A servo motor's encoder needs a dust-tight and jet-proof cover that screws to a bracket's rear face, the datum, which is 60 mm square with corner recesses that leave flats of 39, and has M3 threads 9 deep at (26.8, 16.5) and every quarter turn, with x to the right and y up as seen from the motor's front; a 1.5 mm rubber gasket between them must end up 1.2 thick. Inside stand a steel can, 41 across and 16 deep, the heads of its two screws, which reach 26 mm from the axis and 2.1 from the datum, and wires looped to 19.6 mm from the datum, and at most 30 mm is free behind it. On top, 33 mm from the axis, 12.5 from the datum and 6.5 toward +x, sits a socket with a 20.4 x 13.4 plate, a 7.7 mm neck, a 1.9 mm peg at (7.7, -4.2), counted along x and rearward from its middle, an O-ring and two 2.2 mm tapping screws at ±(7.7, 4.2) that reach 7 mm in, while a transit cap hooks 0.4 under the plate's edge; 60,000 a year, from moulds with one slide at most.

Glass-filled PBT, injection-moulded, gives the socket's seat, screw holes and cable opening without machining. The mould parts at the rim. Everything that faces sideways is on the top, so a single slide forms it.

Walls are 2 mm, and the cover is 21.3 mm long, which clears the wires. Four feet, 1.2 mm high round the screw holes, touch the bracket. They set the gasket's squeeze to a fifth however hard the screws are tightened. The screw heads sit in notches 5.5 mm deep, so M3 x 25 screws get 8 mm of thread. The corners without screws are cored out.

The socket stands on a pedestal 3 mm above the body. Its pilot holes are 1.9 mm wide and 7.6 deep, and a rib inside backs the one that would otherwise break through. A rebate of 0.45 mm round the pedestal's top gives the cap's edge its hold. Only one corner pocket is wide enough for the peg, so the socket fits one way.

The model, in CadQuery:

```python
"""Encoder cover.

Its rim lies at z = 0, and its feet reach the bracket's rear face, the datum, at z = 1.2. Z points toward the bracket, and Y up.
A station (..._AT) is measured from the motor's mounting face, 57.5 in front of the datum.
"""

import math
import cadquery as cq

SQUARE = 60
FLAT = 39  # what the corner recesses leave of each side
RECESS_R = 5  # room for an M5 cap screw's head and its key
BODY_LENGTH = 80
DRAFT = 1  # outer faces of castings and mouldings
PIN_DRAFT = 0.6  # cored holes
LEAD_IN = 0.3
SCREW_OUT, SCREW_ASIDE = 26.8, 16.5  # the screws in the corners, from the axis
FRAME_SCREWS = [(-SCREW_OUT, SCREW_ASIDE), (SCREW_ASIDE, SCREW_OUT), (SCREW_OUT, -SCREW_ASIDE), (-SCREW_ASIDE, -SCREW_OUT)]
COVER_SCREWS = [(-x, y) for x, y in FRAME_SCREWS]
FRONT_LENGTH = 9.5
FRAME_LENGTH = 33.5
FRAME_AT = -FRONT_LENGTH
REAR_AT = FRAME_AT - FRAME_LENGTH
REAR_LENGTH = 14.5
ENCODER_AT = REAR_AT - REAR_LENGTH
GASKET_GAP = 1.2
COVER_AT = ENCODER_AT - GASKET_GAP
COVER_LENGTH = BODY_LENGTH + COVER_AT
COVER_EDGE_R, COVER_END_R, COVER_DRAFT = 2, 0.8, 0.6
COVER_NOTCH_CORNER, COVER_NOTCH_R, COVER_NOTCH_DEPTH = (12, 23.3), 3.3, 5.5
COVER_WALL, COVER_BORE, COVER_BAY, COVER_FLOOR_R = 2, 53, 22, 0.6
COVER_POCKET, COVER_POCKET_D = (16, 26), 3.6  # cores out the corners that have no screw
SHORT_POCKET = 12  # the one under the pedestal stops short of the socket's screw
COVER_SCREW_HOLE = 3.5  # at its wide end
STOP_D = 5.8
PEDESTAL_X, PEDESTAL_AT, PEDESTAL_H = 6.5, -70, 3
LEAD_HOLE = 8  # passes the encoder lead's plug
PILOT_HOLE, PILOT_DEPTH, PILOT_RIB = 1.9, 7.6, (4.6, 3.8)  # for 2.2 mm tapping screws; the rib's width and height
KEY_POCKET_D, PEDESTAL_POCKET_D = 2.2, 1.5  # in the pedestal's other two corners; only the first takes the socket's peg
REBATE, REBATE_H = 0.45, 1.1  # round the pedestal's top, for the cap's bead
PLATE = (20.4, 13.4)
PLATE_R = 2.5
PLATE_SCREWS = [(s * (PLATE[0] / 2 - PLATE_R), s * (PLATE[1] / 2 - PLATE_R)) for s in (-1, 1)]
PLATE_CORNERS = [(-x, y) for x, y in PLATE_SCREWS]

OUTER_CORNERS = ">X or <X or >Y or <Y"
INNER_CORNERS = "not(>X or <X or >Y or <Y)"


def tapered(sketch, height, degrees, plane="XY", offset=0):
    """The sketch drawn out from the plane, up or down, with its sides leaning in by the draft."""
    return cq.Workplane(plane).workplane(offset=offset).placeSketch(sketch).extrude(height, taper=degrees)


def lofted(start, end, height):
    """A solid with straight sides from one outline at z = 0 to another at this height."""
    return cq.Workplane("XY").placeSketch(start, end.moved(cq.Location((0, 0, height)))).loft(ruled=True)


def circles(places, diameter):
    return cq.Sketch().push(places).circle(diameter / 2).reset()


def rounded(size, radius, centre=(0, 0)):
    return cq.Sketch().push([centre]).rect(*size).reset().vertices().fillet(radius).reset()


def body_outline(edge_r, inset=0):
    """The square with four recessed corners that all shells share."""
    square, flat = SQUARE - 2 * inset, FLAT - 2 * inset
    return (
        cq.Sketch()
        .rect(square, flat)
        .rect(flat, square)
        .clean()
        .vertices(INNER_CORNERS)
        .fillet(RECESS_R + inset)
        .reset()
        .vertices(OUTER_CORNERS)
        .fillet(edge_r - inset)
        .reset()
    )


def open_notches(screws, corner, radius):
    """Notches that open the body's corners round these screws. corner: the notch's inner corner, (aside, out)."""
    centres = []
    for x, y in screws:
        u, v = corner if abs(x) < abs(y) else corner[::-1]
        centres.append((math.copysign(u + FLAT / 6, x), math.copysign(v + FLAT / 6, y)))
    return cq.Sketch().push(centres).rect(FLAT / 3, FLAT / 3).reset().vertices().fillet(radius).reset()


def bayed_circle(diameter, across, bay, radius, inset=0):
    """A circle with a bay toward each of the body's flat sides."""
    across, bay = across - 2 * inset, bay - 2 * inset
    return (
        cq.Sketch()
        .circle(diameter / 2 - inset)
        .rect(across, bay)
        .rect(bay, across)
        .clean()
        .vertices(INNER_CORNERS)
        .fillet(radius + inset)
        .reset()
        .vertices(OUTER_CORNERS)
        .fillet(radius - inset)
        .reset()
    )


def top_plane(x, z, height=SQUARE / 2):
    """A plane on top of the body: its x runs across the motor, its y toward the rear."""
    return cq.Plane(origin=(x, height, z), xDir=(1, 0, 0), normal=(0, 1, 0))


COVER_SEAT = COVER_NOTCH_DEPTH - COVER_LENGTH  # where the cover screws' heads bear


def cover_skin():
    """The cover's outside, with the notches for its screws."""
    inset = COVER_LENGTH * math.tan(math.radians(COVER_DRAFT))
    skin = lofted(body_outline(COVER_EDGE_R), body_outline(COVER_EDGE_R, inset), -COVER_LENGTH)
    skin = skin.faces("<Z").edges().fillet(COVER_END_R)
    notches = open_notches(COVER_SCREWS, COVER_NOTCH_CORNER, COVER_NOTCH_R)
    return skin.cut(tapered(notches, COVER_NOTCH_DEPTH, DRAFT, offset=-COVER_LENGTH))


def cover_room():
    """The cover's inside, less the walls round the notches and a rib under the socket's inner screw."""
    depth = COVER_LENGTH - COVER_WALL
    inset = depth * math.tan(math.radians(COVER_DRAFT))
    outline = (COVER_BORE, SQUARE - 2 * COVER_WALL, COVER_BAY, 1.5)
    room = lofted(bayed_circle(*outline), bayed_circle(*outline, inset), -depth)
    room = room.faces("<Z").edges().fillet(COVER_FLOOR_R)
    walls = open_notches(COVER_SCREWS, [c - COVER_WALL for c in COVER_NOTCH_CORNER], COVER_NOTCH_R + COVER_WALL)
    rib = rounded((PILOT_RIB[0], 2 * PILOT_RIB[1]), 1, (PEDESTAL_X + PLATE_SCREWS[0][0], SQUARE / 2 - COVER_WALL))
    return (
        room
        .cut(tapered(walls, COVER_NOTCH_DEPTH, DRAFT, offset=-depth))
        .cut(tapered(rib, depth - 2 * COVER_WALL, COVER_DRAFT, offset=-depth))
    )


seat = top_plane(PEDESTAL_X, PEDESTAL_AT - COVER_AT, SQUARE / 2 + PEDESTAL_H)
cover = (
    cover_skin()
    .union(tapered(rounded(PLATE, PLATE_R), PEDESTAL_H + 1 - REBATE_H, DRAFT, seat, -PEDESTAL_H - 1))
    .union(tapered(rounded([size - 2 * REBATE for size in PLATE], PLATE_R - REBATE), REBATE_H, DRAFT, seat, -REBATE_H))
    .union(tapered(circles(COVER_SCREWS, STOP_D), GASKET_GAP, DRAFT))
    .cut(cover_room())
    .cut(tapered(circles(COVER_SCREWS, COVER_SCREW_HOLE), COVER_SEAT - GASKET_GAP, PIN_DRAFT, offset=GASKET_GAP))
)
x, y = COVER_POCKET
for places, depth in (([(x, y)], SHORT_POCKET), ([(-y, x), (-x, -y), (y, -x)], COVER_LENGTH - COVER_WALL)):
    cover = cover.cut(tapered(circles(places, COVER_POCKET_D), -depth, PIN_DRAFT))
cover = (
    cover
    .cut(tapered(circles([(0, 0)], LEAD_HOLE), -PEDESTAL_H - 2 * COVER_WALL, DRAFT, seat))
    .cut(tapered(circles([(0, 0)], LEAD_HOLE + 2 * LEAD_IN), -2 * LEAD_IN, 45, seat))
    .cut(tapered(circles(PLATE_SCREWS, PILOT_HOLE), -PILOT_DEPTH, PIN_DRAFT, seat))
)
for place, diameter in zip(PLATE_CORNERS, (KEY_POCKET_D, PEDESTAL_POCKET_D)):
    cover = cover.cut(tapered(circles([place], diameter), -PEDESTAL_H, DRAFT, seat))

result = cover
```
